This is a planetary gearbox's fixed body; the planets roll inside its teeth. Measure z from the machine's face, positive into the machine.

- Machine: 52 H7 hole, 4 mm deep, chamfered 0.5 mm; four M5 screws on a 62 mm circle, on the diagonals.
- Output bearing: 44 mm outside, z −11 to +1, fitted from the front; its rear face pushes back with 450 N.
- Rear bearing: 52 mm outside, z −41.5 to −34.5; pushes forward with 450 N.
- Three planets: 36 teeth, module 0.5, 20°, 12 mm wide, centred at z −27.5 on a 15 mm radius. They enter from the rear.
- Input flange: meets the rear face at z −50 with a 51.99 mm spigot, 4.6 mm long, carrying an O-ring; four M3 screws on a 62 mm circle, on the diagonals, reach 4.5 mm in.

The teeth take 64 Nm, the machine screws 80 Nm. Stay within 70 mm diameter. Greased inside, splashed outside. 3,000 a year.

Planets of 18 mm pitch diameter on a 15 mm radius need a 48 mm ring pitch circle: 96 teeth. I cut them straight into the body, 14 mm wide for the 12 mm planets, so no joint carries the 64 Nm.

The material is 42CrMo4, bought tempered, so the teeth need no quench after cutting. They are nitrided outside.

The 44 mm seat is smaller than the 47.1 mm tooth tips. Both bearing seats and the tooth bore can therefore be turned from the rear in one chucking, which keeps them concentric. A shoulder behind the output bearing would block that, so a groove for a standard retaining ring takes the 450 N. The rear bearing stops against the end of the toothed section.

A groove 50 mm in diameter and 3.15 mm wide gives the tooth cutter its run-out. The 52 mm rear bore takes bearing and spigot alike, with a 0.6 mm chamfer to lead in the O-ring. The pilot is 3 mm high, for the 4 mm hole, and the 0.4 mm fillet at its foot clears the hole's chamfer. The outside is painted, except the mounting face and pilot.

The model, in CadQuery:

```python
"""Housing. Housing and ring gear in one piece; z = 0 on the mounting face."""

from math import acos, cos, pi, radians, sin, tan
import cadquery as cq

BODY_D = 70
HOUSING_L = 50
PILOT_D, PILOT_H, PILOT_FILLET, FACE_CIRCLE = 52, 3, 0.4, 62  # the 70 mm face pattern
BEARING_OUT = 1
SCREWS, DIAGONAL = 4, 45  # holes on each bolt circle, all on the diagonals
EDGE = 0.4
LEAD = 0.6
PILOT_BEVEL = 0.8
FACE_THREAD = (5, 0.8, 10)
FLANGE_THREAD = (3, 0.5, 6.5)
COUNTERSINK = 0.2
MODULE, PRESSURE_ANGLE, TOOTH_CHAMFER = 0.5, 20, 0.5
THINNER, RING_THINNER = 0.015, 0.02  # off each tooth; with the play of the planets' needle rollers, 10 arcmin of backlash at the output
SUN_TEETH = 24
PLANET_TEETH = 36
RING_TEETH = SUN_TEETH + 2 * PLANET_TEETH
RING_W, RING_BORE, RELIEF_D, RELIEF_W = 14, 47, 50, 3.15  # the bore before the teeth are cut, and the cutter's run-out
OUT_SEAT_D = 44
OUT_BEARING_W = 12
REAR_SEAT_D = 52
CARRIER_BEARING_W = 7
SHIM_T = 0.5
HOUSING_CLIP = (46.5, 1.75, 4.2, 6)  # DIN 472 44
CLIP_PLAY = 0.1  # on the side that bears no load
CARRIER_L = 30
SHOULDER_L = 2
RIM_L = 2
FLANGE_CIRCLE = 62
OUT_BEARING_Z = BEARING_OUT - OUT_BEARING_W
SHOULDER_Z = OUT_BEARING_Z - SHIM_T
CARRIER_Z = SHOULDER_Z - SHOULDER_L - CARRIER_L
CARRIER_BEARING_Z = CARRIER_Z + RIM_L
RING_Z = CARRIER_BEARING_Z + CARRIER_BEARING_W
HOUSING_GROOVE = (HOUSING_CLIP[0], OUT_BEARING_Z - HOUSING_CLIP[1], HOUSING_CLIP[1] + CLIP_PLAY)
RELIEF = (RELIEF_D, RING_Z + RING_W, RELIEF_W)


def disc(d, z, width):
    """The cutter of a groove in the bore."""
    return cq.Workplane("XY", origin=(0, 0, z)).circle(d / 2).extrude(width)


def drill_depth(thread):
    return thread[2] + 3 * thread[1]


def tapped_hole(thread):
    """A blind, countersunk, tapped hole with a 140 degree drill point, down from z = 0."""
    d, pitch, depth = thread
    r, drill_r, drilled = d / 2, (d - pitch) / 2, drill_depth(thread)
    return (
        cq.Workplane("XZ")
        .polyline([
            (0, 0), (0, -drilled - drill_r * tan(radians(20))), (drill_r, -drilled), (drill_r, -depth),
            (r, -depth), (r, -COUNTERSINK), (r + COUNTERSINK, 0),
        ])
        .close()
        .revolve(360, (0, 0), (0, 1))
        .val()
    )


def polar(r, angle):
    return r * cos(angle), r * sin(angle)


def flank(teeth, r, thinner):
    """The angle at radius r of the involute flank of a tooth that lies on +x."""
    pitch_r, alpha = MODULE * teeth / 2, radians(PRESSURE_ANGLE)
    roll = acos(min(1, pitch_r * cos(alpha) / r))
    return (pi * MODULE / 2 - thinner) / (2 * pitch_r) + tan(alpha) - alpha - tan(roll) + roll


def toothed(teeth, below=1.25, above=1, thinner=THINNER, root_round=0.3, tip_round=0):
    """A spur gear's outline; its depth below and above the pitch circle and the roundings' heights are in modules."""
    pitch_r = MODULE * teeth / 2
    root, tip = pitch_r - below * MODULE, pitch_r + above * MODULE
    start = max(root + root_round * MODULE, pitch_r * cos(radians(PRESSURE_ANGLE)))
    end = tip - tip_round * MODULE
    foot, middle, corner = [flank(teeth, r, thinner) for r in (start, pitch_r, end)]
    step = 2 * pi / teeth
    outline = cq.Workplane("XY").moveTo(*polar(start, -foot))
    for k in range(teeth):
        a = k * step
        outline = (
            outline
            .threePointArc(polar(pitch_r, a - middle), polar(end, a - corner))
            .threePointArc(polar(tip, a), polar(end, a + corner))
            .threePointArc(polar(pitch_r, a + middle), polar(start, a + foot))
            .threePointArc(polar(root, a + step / 2), polar(start, a + step - foot))
        )
    return outline.close()


def ring_teeth():
    """The opening of the ring gear, with a tooth on +x; its roots are fully rounded, and its tips clear the planets' fillets."""
    return (
        toothed(RING_TEETH, 0.9, 1.3, -RING_THINNER, root_round=0, tip_round=0.3)
        .extrude(RING_W)
        .rotate((0, 0, 0), (0, 0, 1), 180 / RING_TEETH)
    )


relief_end = RING_Z + RING_W + RELIEF_W
housing = (
    cq.Workplane("XZ")
    .moveTo(OUT_SEAT_D / 2 + PILOT_BEVEL, PILOT_H)
    .lineTo(OUT_SEAT_D / 2, PILOT_H - PILOT_BEVEL)
    .lineTo(OUT_SEAT_D / 2, relief_end + EDGE)
    .lineTo(OUT_SEAT_D / 2 + EDGE, relief_end)
    .lineTo(RING_BORE / 2, relief_end)
    .lineTo(RING_BORE / 2, RING_Z + TOOTH_CHAMFER)
    .lineTo(RING_BORE / 2 + TOOTH_CHAMFER, RING_Z)
    .lineTo(REAR_SEAT_D / 2, RING_Z)
    .lineTo(REAR_SEAT_D / 2, -HOUSING_L + LEAD)
    .lineTo(REAR_SEAT_D / 2 + LEAD, -HOUSING_L)
    .lineTo(BODY_D / 2 - EDGE, -HOUSING_L)
    .lineTo(BODY_D / 2, -HOUSING_L + EDGE)
    .lineTo(BODY_D / 2, -EDGE)
    .lineTo(BODY_D / 2 - EDGE, 0)
    .lineTo(PILOT_D / 2 + PILOT_FILLET, 0)
    .tangentArcPoint((-PILOT_FILLET, PILOT_FILLET))
    .lineTo(PILOT_D / 2, PILOT_H - EDGE)
    .lineTo(PILOT_D / 2 - EDGE, PILOT_H)
    .close()
    .revolve(360, (0, 0), (0, 1))
    .cut(disc(*HOUSING_GROOVE))
    .cut(disc(*RELIEF))
    .cut(ring_teeth().translate((0, 0, RING_Z)))
)

face_hole = tapped_hole(FACE_THREAD)
flange_hole = tapped_hole(FLANGE_THREAD)
housing = (
    housing
    .copyWorkplane(cq.Workplane("XY"))
    .polarArray(FACE_CIRCLE / 2, DIAGONAL, 360, SCREWS)
    .cutEach(lambda loc: face_hole.moved(loc), True)
    .copyWorkplane(cq.Workplane("YX", origin=(0, 0, -HOUSING_L)))
    .polarArray(FLANGE_CIRCLE / 2, DIAGONAL, 360, SCREWS)
    .cutEach(lambda loc: flange_hole.moved(loc), True)
)

result = housing
```
